Yearly need: 100,000 rings. Each is pressed down over an inner ring to trap stretched dicing tape, 0.09 mm thick, and then lies in a shipping tray.

All heights are below the finished top face, flush on both rings.
- The inner ring's outside is 146.02 mm at the top face and 146.16 mm at 5.4 mm down, with a tolerance of +0.6/0 mm. A rounded bead, 0.2 mm high and 2.2 mm wide, runs round it at 3 mm down.
- The tray's groove is 152.8 mm across at its floor, 6 mm down. This ring stands on that floor and carries the pair. Trade size is 152 mm outside.
- A cover lies 0.5 mm above the top face.

At the tightest fit the ring is stretched by about 0.7 mm on its diameter for months, at -20 to 60 °C. The press gives 1 kN. The tape must survive the pressing.

This ring lives in tension, so steady stress settles the material. Stretched 0.7 mm on 146 mm, polycarbonate at 2,300 MPa carries about 11 MPa; I allow 14 MPa for a long-term load.

The bore runs from 145.92 mm at the top face to 146.08 mm at the bottom, parallel to the inner ring and 0.1 mm tighter. I let it come out up to 0.6 mm smaller but never larger, so no pair is loose. A groove 0.2 mm deep at mid height takes the bead.

With 152 mm outside, the wall is about 3 mm. The height is the full 6 mm, from the tray's floor to the flush face. Both lower edges are rounded to 0.6 mm: the inner one slides over the film as the ring goes on.

It is injection moulded through one gate on the outside wall, trimmed flush. There the mark is clear of the tape and the cover.

The model, in FreeCAD:

```python
"""Outer hoop, drawn upside down: the finished top face lies at z = 0, and z counts down from it to the rounded lower edges."""

from math import radians, tan

import FreeCAD as App
import Part
from FreeCAD import Vector

HOOP_OD = 152
HOOP_H = 6
HOOP_JOINT = 146
HOOP_DRAFT = 0.75
LOCK_H, LOCK_W = 0.2, 3  # a bead on the inner hoop locks the tape into a groove in the outer
TAPE_R = 0.6  # the rounded edges lead the rings together over the tape


def lean(height, angle):
    return height * tan(radians(angle))


bore = HOOP_JOINT - lean(HOOP_H, HOOP_DRAFT)
outside = HOOP_OD
lock_d = HOOP_JOINT

taper = lean(HOOP_H, HOOP_DRAFT)
ring = Part.makeCone(outside / 2, outside / 2 - taper, HOOP_H)
ring = ring.cut(Part.makeCone(bore / 2, bore / 2 + taper, HOOP_H))
ring = ring.makeFillet(TAPE_R, [e for e in ring.Edges if e.CenterOfMass.z > HOOP_H - 0.01])

# the groove's arc is LOCK_W wide and 2 * LOCK_H deep, half of it beyond the joint
lock_r = ((LOCK_W / 2) ** 2 + (2 * LOCK_H) ** 2) / (4 * LOCK_H)
lock = Part.makeTorus(lock_d / 2 + LOCK_H - lock_r, lock_r, Vector(0, 0, HOOP_H / 2))
ring = ring.cut(lock)

result = ring
Part.show(result)
```
